The last housing of a robot's wrist nods ±125° in a fork and carries the tool's reducer. Datum: where bend axis (y) and tool axis (x) cross.

- Fork: free from y = −54 to 42.5; cheeks of 81 mm radius about the bend axis.
- Bend reducer's output: face at y = 38, 100 mm across, eight M8 threads on 84 mm, the first toward x. The reducer's fixed body round it, 127 mm across, ends at y = 42.
- Trunnion: face at y = −52, 46 mm spigot, M8 clearance holes in line with those threads.
- Bevels, 43.5 mm across, meet at the datum. One comes with the trunnion, the other along x in a cartridge: 46 mm spigot, flange 62 mm at x = 68, four M4 on 54.5 mm.
- Tool reducer: face at x = 128, body 100 mm, 25 deep; flange 138 mm, eight M6 on 122 mm.
- 640 N m peak about y; coolant outside, grease inside. 1,000 a year.

Two crossing bores and a flared front make this a casting: A356, in sand, on one core, then milled on three sides.

A hub 114 mm across fills the fork from y = −52 to 41, leaving 2 mm to the cheek and 1 mm to the bend reducer's fixed body. The tool reducer is wider than the fork, so a throat 86 mm wide and 100 mm high leads past the cheeks' 81 mm, and only from x = 88 does the barrel flare to 138 mm.

Trunnion, housing and reducer are clamped by the same long M8 screws through the whole hub. The eighth, toward x, would cross the cartridge's bore, so there are seven. At 24 N m, the limit for M8 on cast aluminium, each pulls 15 kN: 7 × 15 × 0.15 × 42 mm = 660 N m by friction, only just above the peak, and 500 N m if tightening scatter takes a quarter. But their heads bear on the steel trunnion and their threads are in the reducer's steel, so these screws are class 12.9 and get 37 N m. Each then pulls 23 kN: 7 × 23 × 0.15 × 42 mm = 1,010 N m, and 760 N m with a quarter lost.

Both 46 mm bores let the bevels pass with their bearings already on. The reducer's output centres in a 3 mm recess, the tool reducer in a 100 mm bore. Two M10 × 1 ports reach the bevel room.

CAD program (build123d, mm):

```python
"""Bend housing."""

import math
from functools import cache
from typing import NamedTuple
from build123d import *

X, Y, Z = Vector(1, 0, 0), Vector(0, 1, 0), Vector(0, 0, 1)
STANDING = (Align.CENTER, Align.CENTER, Align.MIN)


class Holes(NamedTuple):
    """Holes that go in from a plane. kind: clear, tap or ream. A spot face or counterbore rises from the plane by above.
    fine: a thread's pitch, if it isn't the coarse one; duct: how far the tap drill goes on; point: the angle of the drill's point, where it is drawn."""
    name: str
    plane: Plane
    points: list
    d: float
    depth: float
    kind: str = "clear"
    spot: float = 0
    above: float = 0
    fine: float = 0
    duct: float = 0
    point: float = 180


class Seat(NamedTuple):
    """A round machined seat: its floor is the plane, and it is cut from so far above. cored: the diameter that is open before;
    fit: the depth over which it locates another part, behind a lead-in; ramp: the width of a 30 degree lead-in, where an O-ring enters."""
    name: str
    plane: Plane
    d: float
    above: float
    cored: float = 0
    fit: float = 0
    ramp: float = 0


class Pad(NamedTuple):
    """A flat machined face; with a corner radius it is a pocket."""
    name: str
    plane: Plane
    length: float
    width: float
    above: float
    corner: float = 0


class Gland(NamedTuple):
    """The groove of an O-ring of this bore, in a machined face."""
    name: str
    plane: Plane
    bore: float


class StrainWave(NamedTuple):
    """A strain wave reducer. The flange's rear face is z = 0 and the output looks along +z."""
    od: float
    body: float
    depth: float
    out_z: float
    out_d: float
    bore: float
    flange_points: list
    out_points: list


def plane(origin, normal, x_dir=None):
    return Plane(origin, x_dir=x_dir or (Y if abs(normal.X) > 0.9 else X), z_dir=normal)


def polar(radius, angle, centre=(0, 0)):
    return (centre[0] + radius * math.cos(math.radians(angle)), centre[1] + radius * math.sin(math.radians(angle)))


def ring(pcd, count, start=0, centre=(0, 0)):
    return [polar(pcd / 2, start + 360 * k / count, centre) for k in range(count)]


def on_rim(axis, radius, angle, along=0):
    """The plane that touches a drum about this plane's normal."""
    out = axis.x_dir.rotate(Axis((0, 0, 0), axis.z_dir), angle)
    return Plane(axis.offset(along).origin + out * radius, x_dir=axis.z_dir, z_dir=out)


def grease_port(at, duct, points=((0, 0),), **spot_face):
    """M10 x 1, for a taper plug DIN 906 or a nipple DIN 71412."""
    return Holes("grease port", at, points, 10, 13, "tap", fine=1, duct=duct, point=118, **spot_face)


def zero_hole(at):
    """Each joint has one on either link: the axis is at zero when gauge pins in the two stand in one plane."""
    return Holes("zero hole", at, [(0, 0)], 4, 8, "ream", point=118)


PITCH = {3: 0.5, 4: 0.7, 5: 0.8, 6: 1, 8: 1.25, 10: 1.5, 12: 1.75, 16: 2, 20: 2.5}
CLEAR = {3: 3.4, 4: 4.5, 5: 5.5, 6: 6.6, 8: 9, 10: 11, 12: 13.5, 16: 17.5, 20: 22}
LEAD_IN = 0.5
STOCK = 3
CORD, CORD_GROOVE = 2.5, (3.3, 1.95)  # O-rings, and their grooves' width and depth
WAVE_40 = StrainWave(160, 127, 30, 30, 100, 56, ring(144, 12, 15), ring(84, 8))
WAVE_32 = StrainWave(138, 100, 25, 27, 80, 25, ring(122, 8, 22.5), ring(34, 6))
WAVE_RECESS = 3
FORK_Y = 68  # half the fork's width
B_OUTPUT_Y, TRUNNION_Y = FORK_Y - WAVE_40.out_z, 52
SLEEVE_FLANGE_T = 5
B_CARTRIDGE_HOLES = Holes("flange holes", plane((0, 0, FORK_Y + SLEEVE_FLANGE_T), Z), ring(78.5, 4, 45), CLEAR[4], SLEEVE_FLANGE_T)
T_CARTRIDGE_HOLES = B_CARTRIDGE_HOLES._replace(points=ring(54.5, 4, 45))
TRUNNION_HOLES = Holes("screw holes", plane((0, 0, FORK_Y + 2), Z), WAVE_40.out_points[1:], CLEAR[8], FORK_Y + 2 - TRUNNION_Y)
BEND_AXIS, B_ZERO_ANGLE = plane((0, 0, 0), Y), -67.5
T_UNIT_X, BEND_HUB_R = 128, 57
BEND_BARREL = [(38, 30), (39, 88), (57, 99), (69, 114), (69, T_UNIT_X + 2 * STOCK)]  # radius, x
BEND_LEFT, BEND_RIGHT, BEND_FACE = plane((0, B_OUTPUT_Y, 0), Y), plane((0, -TRUNNION_Y, 0), -Y), plane((T_UNIT_X, 0, 0), X)
BEND_LEFT_SIDE = [Seat("rim", BEND_LEFT.offset(WAVE_RECESS), 2 * BEND_HUB_R + 4, STOCK), Seat("reducer seat", BEND_LEFT, WAVE_40.out_d, WAVE_RECESS, fit=WAVE_RECESS)]
BEND_RIGHT_SIDE = [Seat("trunnion face", BEND_RIGHT, 2 * BEND_HUB_R + 4, STOCK, 40), Seat("trunnion bore", BEND_RIGHT.offset(-44), 46, 44, 40, 44),
                   Holes("screw holes", BEND_RIGHT, TRUNNION_HOLES.points, CLEAR[8], TRUNNION_Y + B_OUTPUT_Y + 1)]
BEND_FRONT = [Seat("reducer face", BEND_FACE, WAVE_32.od + 6, STOCK + 2, WAVE_32.body - 6),
              Seat("reducer bore", BEND_FACE.offset(-WAVE_32.depth - 1), WAVE_32.body, WAVE_32.depth + 1, 58, WAVE_32.depth + 1),
              Seat("cartridge seat", plane((FORK_Y, 0, 0), X), 64, 34, 40), Seat("cartridge bore", plane((10, 0, 0), X), 46, FORK_Y - 10, 40, FORK_Y - 10),
              Holes("reducer threads", BEND_FACE, WAVE_32.flange_points, 6, 15, "tap"),
              Holes("cartridge threads", plane((FORK_Y, 0, 0), X), T_CARTRIDGE_HOLES.points, 4, 9, "tap")]
BEND_PORTS = [grease_port(on_rim(BEND_AXIS, BEND_HUB_R, side * 112.5), 40) for side in (1, -1)]
BEND_ZEROS = [zero_hole(on_rim(BEND_AXIS, BEND_HUB_R, B_ZERO_ANGLE, -40)), zero_hole(on_rim(BEND_FACE, BEND_BARREL[-1][0], 270, -7))]


def revolved(points, at=Plane.XY, radius=0, mode=Mode.ADD):
    """Revolves an outline of (radius, z) about the plane's normal; radius rounds its corners off the axis."""
    with BuildSketch(Plane(at.origin, x_dir=at.x_dir, z_dir=-at.y_dir)) as outline:
        Polygon(*points, align=None)
        if radius:
            fillet(outline.vertices().filter_by(lambda v: v.X > 0), radius)
    return revolve(outline.sketch, Axis(at.origin, at.z_dir), mode=mode)


def filled(points):
    """Closes an outline of (radius, z) along the axis."""
    return [(0, points[0][1]), *points] + [(0, points[-1][1])] * (points[-1][0] > 0)


def rod(d, start, end, at=Plane.XY, mode=Mode.ADD):
    with Locations(at.offset(min(start, end))):
        Cylinder(d / 2, abs(end - start), align=STANDING, mode=mode)


def machine(*cuts):
    """Takes seats, pads, glands and holes out of the piece that is being built."""
    for cut in cuts:
        if isinstance(cut, Seat) and cut.fit:
            r, mouth = cut.d / 2, cut.d / 2 + (cut.ramp or LEAD_IN)
            revolved(filled([(r, 0), (r, cut.fit - (cut.ramp * math.sqrt(3) or LEAD_IN)), (mouth, cut.fit), (mouth, cut.above + LEAD_IN)]), cut.plane, mode=Mode.SUBTRACT)
        elif isinstance(cut, Seat):
            rod(cut.d, 0, cut.above, cut.plane, Mode.SUBTRACT)
        elif isinstance(cut, Gland):
            cord_groove(cut.bore, 0, -1, cut.plane)
        elif isinstance(cut, Pad):
            with BuildSketch(cut.plane) as face:
                RectangleRounded(cut.length, cut.width, cut.corner) if cut.corner else Rectangle(cut.length, cut.width)
            extrude(face.sketch, cut.above, mode=Mode.SUBTRACT)
        else:
            steps = [(cut.spot / 2, cut.above), (cut.spot / 2, 0)] * bool(cut.spot) + [(cut.d / 2, 0), (cut.d / 2, -cut.depth)]
            if cut.kind != "clear":
                core, beyond = drilled(cut)
                steps += [(core / 2, -cut.depth)] * (beyond > cut.depth) + [(core / 2, -beyond), (0, -beyond - point_length(core, cut.point))]
            with BuildPart(mode=Mode.PRIVATE) as hole:
                revolved(filled(steps))
            with Locations(*[cut.plane.location * Pos(*p) for p in cut.points]):
                add(hole.part, mode=Mode.SUBTRACT)


def point_length(d, angle=140):
    return d / 2 * math.tan(math.radians(90 - angle / 2))


def drilled(holes):
    """Diameter and depth of the drill that goes ahead of a tap or reamer."""
    if holes.kind == "tap":
        pitch = holes.fine or PITCH[holes.d]
        return round(holes.d - pitch + 0.01, 1), max(holes.depth + 2 * pitch, holes.duct)
    if holes.kind == "ream":
        return round(holes.d - (0.2 if holes.d < 13 else 0.5), 1), holes.depth + 2 * (holes.point == 180)
    return holes.d, holes.depth


def cord_groove(bore, z, way, at=Plane.XY):
    """The groove of an O-ring in a face at z, sunk that way."""
    r, (width, depth) = (bore + CORD) / 2, CORD_GROOVE
    revolved([(r - width / 2, z), (r + width / 2, z), (r + width / 2, z + way * depth), (r - width / 2, z + way * depth)], at, mode=Mode.SUBTRACT)


def wedge(at, low, high, reach, mode, draft=1.2):
    """A slab from low to high along the plane's x, that narrows away from the parting y = 0 (or widens, with a negative draft)."""
    lean = reach * math.tan(math.radians(draft))
    with BuildSketch(at) as section:
        Polygon((low, 0), (low + lean, -reach), (high - lean, -reach), (high, 0), (high - lean, reach), (low + lean, reach), align=None)
    extrude(section.sketch, 4 * reach, both=True, mode=mode)


@cache
def bend_skin():
    with BuildPart() as skin:
        rod(2 * BEND_HUB_R, -FORK_Y, FORK_Y, plane((0, 0, 0), Y))
        wedge(Plane.YZ, -TRUNNION_Y - STOCK, B_OUTPUT_Y + WAVE_RECESS + STOCK, 100, Mode.INTERSECT)
        with BuildSketch(Plane.YZ) as throat:
            Polygon((40, 0), (38, 50), (-44, 50), (-46, 0), (-44, -50), (38, -50), align=None)
            fillet(throat.vertices().filter_by(lambda v: abs(v.Y) > 1), 24)
        extrude(amount=BEND_BARREL[3][1])
        revolved(filled(BEND_BARREL), Plane.YZ)
        wedge(Plane.XZ, -2 * BEND_HUB_R, T_UNIT_X + STOCK + 1, 100, Mode.INTERSECT)
    return skin.part


@cache
def bend_room():
    with BuildPart() as room:
        rod(40, -FORK_Y, 24, plane((0, 0, 0), Y))
        revolved(filled([(19, 0), (20, FORK_Y + STOCK), (29, FORK_Y + STOCK), (29, T_UNIT_X - WAVE_32.depth + 2),
                         (WAVE_32.body / 2 - STOCK, T_UNIT_X - WAVE_32.depth + 2), (WAVE_32.body / 2 - STOCK, T_UNIT_X + 8)]), Plane.YZ)
    return room.part


with BuildPart() as housing:
    add(bend_skin())
    add(bend_room(), mode=Mode.SUBTRACT)
    machine(*BEND_LEFT_SIDE, *BEND_RIGHT_SIDE, *BEND_FRONT, *BEND_PORTS, *BEND_ZEROS)

result = housing.part
```
